Rinse tanks get bubbles from two straight pipes along their floor. Design the pipe; four go into a bench, 48 a year.

Datum: the tank's middle, x lengthwise, z up from the floor.
- 25 wafers stand across the tank at a pitch of 10, from x = −120 to 120. Their carrier's underside is at z = 25.
- The pipe's axis is at y = 52 (its twin's at −52) and z = 12. Its front end goes into a blind bore of 20 whose floor is at x = 170. It passes the rear plate by a bore of 20, and ends in an elbow's fusion socket of 20, floor at x = −218. Plates and elbow are HDPE.
- 15 L/min of nitrogen enters at the elbow. Every wafer should get an equal share, on both sides of the pipe.

The water is ultrapure and must stay so.

Fusing to HDPE plates and elbow needs HDPE, which is clean enough for rinse water. Standard 20 × 2 process pipe fits all three bores. Sawn to 388, it reaches from socket floor to socket floor, and the blind bore closes its end without a cap. Its top is at z = 22, 3 under the carrier.

Holes of 1 mm go straight through both walls at 13 places, every 20 mm from −120 to 120. That puts holes at every second wafer, and the bubbles spread to those between as they rise.

Equal flow from hole to hole comes from the ratio of areas. The 26 holes open 20 mm². At first water stands in the pipe up to the holes, so the gas has only the upper half of the bore, 100 mm²; it goes along the pipe at 2.5 m/s and leaves at 12 m/s. The pressure is then practically the same at the first hole and the last. As the pipe lies level, the water's depth over each hole is equal too.

By these holes alone, the water under them has no way out: 39 mL in each pipe go stale in a tank that must stay ultrapure. So one more hole of 1 mm goes straight down through the lower wall at x = 150. Some gas can leave there too, and so far past the last wafer it gives none more than its share. Gas that leaves at 12 m/s has at least 85 Pa behind it, and 8 mm of water hold back only 78 Pa, so bubbling pushes the water out.

The twin is the same pipe, moved across the tank but not rolled over: both are fused with this hole underneath.

The part in OpenSCAD (millimetres):

```openscad
// Nitrogen pipe. Here z = 0 is the pipe's axis, 12 above the tank's floor.

$fn = 96;

WALL = 10;
TANK_X = 165;
PIPE_D = 20;
PIPE_WALL = 2;
TEE = 14;
NITROGEN = [-232, 52, 12];
JETS_X = [-120 : 20 : 120];
NITROGEN_JET = 1;
DRAIN_X = 150;  // past the last wafer
eps = 0.01;

// Process pipe along x, from start to end.
module pipe(start, end, wall = PIPE_WALL) {
    length = end - start;
    translate([start, 0, 0])
        rotate([0, 90, 0])
            difference() {
                cylinder(d = PIPE_D, h = length);
                translate([0, 0, -eps])
                    cylinder(d = PIPE_D - 2 * wall, h = length + 2 * eps);
            }
}

// With a row of jets on each side.
module feed_pipe(start, end, d) {
    difference() {
        pipe(start, end);
        for (x = JETS_X)
            translate([x, -PIPE_D / 2 - 1, 0])
                rotate([-90, 0, 0])
                    cylinder(d = d, h = PIPE_D + 2);
    }
}

// The gas pushes the water under the jets out by a hole in the lower wall. It is underneath in the twin too.
translate([0, NITROGEN[1], 0])
    difference() {
        feed_pipe(NITROGEN[0] + TEE, TANK_X + WALL / 2, NITROGEN_JET);
        translate([DRAIN_X, 0, -PIPE_D / 2 - 1])
            cylinder(d = NITROGEN_JET, h = PIPE_D / 2 + 1);
    }
```
